At each end of its stroke, the piston of a small air cylinder must land softly on a flat aluminium wall.
- One drawing serves both ends. At the front the piece sits on a 5.94 mm rod, against a flat plate 9 mm across. At the rear it sits on a 6 mm boss, 1 mm high, against the piston's back.
- It must stay on by itself. The cylinder bore is 10 mm.
- At rest it holds plate or piston 1.5 mm off the wall.
- Air enters from outside the piece, at as little as 0.15 MPa, and must start the piston against up to 6 N of seal drag.
- The piston presses with up to 55 N, 180 times a minute, from -20 to 70 °C, in grease.
- 40,000 a year are needed.

Starting the piston again is the awkward point. A flat ring 8.2 mm across could seal on the wall and leave air only the area outside it: π/4 × (10² - 8.2²) = 25.7 mm², or 3.9 N at 0.15 MPa. That is less than the drag may be. So the face that lands has three radial vents, 1 mm wide and 0.25 mm deep, which let air underneath.

The rest is a plain ring 1.5 mm thick. Its 5.6 mm bore stretches 6 to 7% over rod or boss and grips there without glue. On the boss it stands 0.5 mm proud, so metal never lands first.

I mould it in TPU, an elastic material that stands wear and grease, and the vents come free with the mould. The landing face keeps about 24 mm², so 55 N gives 2.3 MPa.

CAD program (FreeCAD, mm):

```python
"""Bumper."""

import FreeCAD as App
import Part
from FreeCAD import Vector

BUMPER_D, BUMPER_BORE, BUMPER_T = 8.2, 5.6, 1.5  # one stretched over the rod, one over the piston's boss
VENTS, VENT_W, VENT_DEPTH = 3, 1, 0.25  # let the air under a seated bumper


def flat_ring(d, bore, thickness):
    return Part.makeCylinder(d / 2, thickness).cut(Part.makeCylinder(bore / 2, thickness))


bumper = flat_ring(BUMPER_D, BUMPER_BORE, BUMPER_T)
vent = Part.makeBox(BUMPER_D / 2, VENT_W, VENT_DEPTH, Vector(BUMPER_D / 4, -VENT_W / 2, 0))
for i in range(VENTS):
    bumper = bumper.cut(vent.rotated(Vector(0, 0, 0), Vector(0, 0, 1), 180 + i * 360 / VENTS))

result = bumper
Part.show(result)
```
